- Carries two radars under a cross tube of a crop-spraying drone: one looks ahead for obstacles, the other down at the crop.
- Datum: on the tube's underside, midway between two plumb M4 bolts that stand 72 mm apart along the tube. The tube is 16 mm thick and level.
- Obstacle radar: 68 x 68 x 20 mm and a 2 mm radome on its face, 105 g together, with two M3 threads in its back, 44 mm apart on its centre line.
- Terrain radar: 60 wide, 56 deep, 18 mm high, 85 g, with the same two threads in its top.
- Neither may stand in the other's view. Lock nuts under the tube and all screws must stay within reach of tools.
- Load: 6 N in a 3 g landing, and vibration from the rotors.
- Sprayed and hosed down daily; one per machine, 300 a year.

One radar faces forward and one faces down, which is a right angle, so the bracket is one piece of sheet with one bend. I cut it by laser from 2 mm 5052-H32 and bend it at 2 mm inside radius.

The top lies against the tube, with its bolt holes 28 mm behind the front face. The front leg drops 62 mm and carries the obstacle radar ahead of it, so nothing blocks its view. The terrain radar hangs under the top, centred 74 mm behind the front face. Its front edge is then 18 mm behind the bolts' axis, which leaves room to get at the lock nuts.

The obstacle radar's screws sit 30 mm down, while the terrain radar ends 20 mm down, so a long key passes beneath it. A width of 92 mm leaves 10 mm beyond each tube bolt. The top stops 86 mm back, 12 mm past the last screws. Corners are rounded to 4 mm for the hands.

CAD program (CadQuery, mm):

```python
"""Radar bracket. The origin lies on the front face, 28 mm ahead of the brief's datum; +y points aft."""

import cadquery as cq

SIDES = (-1, 1)
CLEAR = {3: 3.4, 4: 4.5, 5: 5.5, 6: 6.6}
SHEET_T, SHEET_R, SHEET_CORNER = 2, 2, 4
RADAR = (68, 68, 20)
RADAR_BRACKET = (92, 28, 86, 62)
RADAR_SCREWS = 44
RADAR_BOLTS = 72


def angle_bracket(width, reach, drop, top_holes, leg_holes):
    """Bent sheet: the top lies under z = 0 and reaches to +y, the leg hangs behind y = 0. Holes are (x, y or z, d)."""
    bracket = (
        cq.Workplane("YZ")
        .polyline([(0, 0), (0, -drop), (SHEET_T, -drop), (SHEET_T, -SHEET_T), (reach, -SHEET_T), (reach, 0)])
        .close()
        .extrude(width / 2, both=True)
        .edges(cq.selectors.NearestToPointSelector((0, SHEET_T, -SHEET_T)))
        .fillet(SHEET_R)
        .edges(cq.selectors.NearestToPointSelector((0, 0, 0)))
        .fillet(SHEET_R + SHEET_T)
        .edges("(|Z and >Y) or (|Y and <Z)")
        .fillet(SHEET_CORNER)
    )
    for plane, holes in (("XY", top_holes), ("XZ", leg_holes)):
        for x, y, d in holes:
            bracket = bracket.cut(cq.Workplane(plane).center(x, y).circle(d / 2).extrude(-SHEET_T))
    return bracket


TERRAIN_Y, OBSTACLE_Z = RADAR_BRACKET[1] + 46, -RADAR[1] / 2 + 4
RADAR_ANGLE = (RADAR_BRACKET[0], *RADAR_BRACKET[2:],
               [(side * x / 2, y, CLEAR[d]) for side in SIDES for x, y, d in ((RADAR_BOLTS, RADAR_BRACKET[1], 4), (RADAR_SCREWS, TERRAIN_Y, 3))],
               [(side * RADAR_SCREWS / 2, OBSTACLE_Z, CLEAR[3]) for side in SIDES])

result = angle_bracket(*RADAR_ANGLE)
```
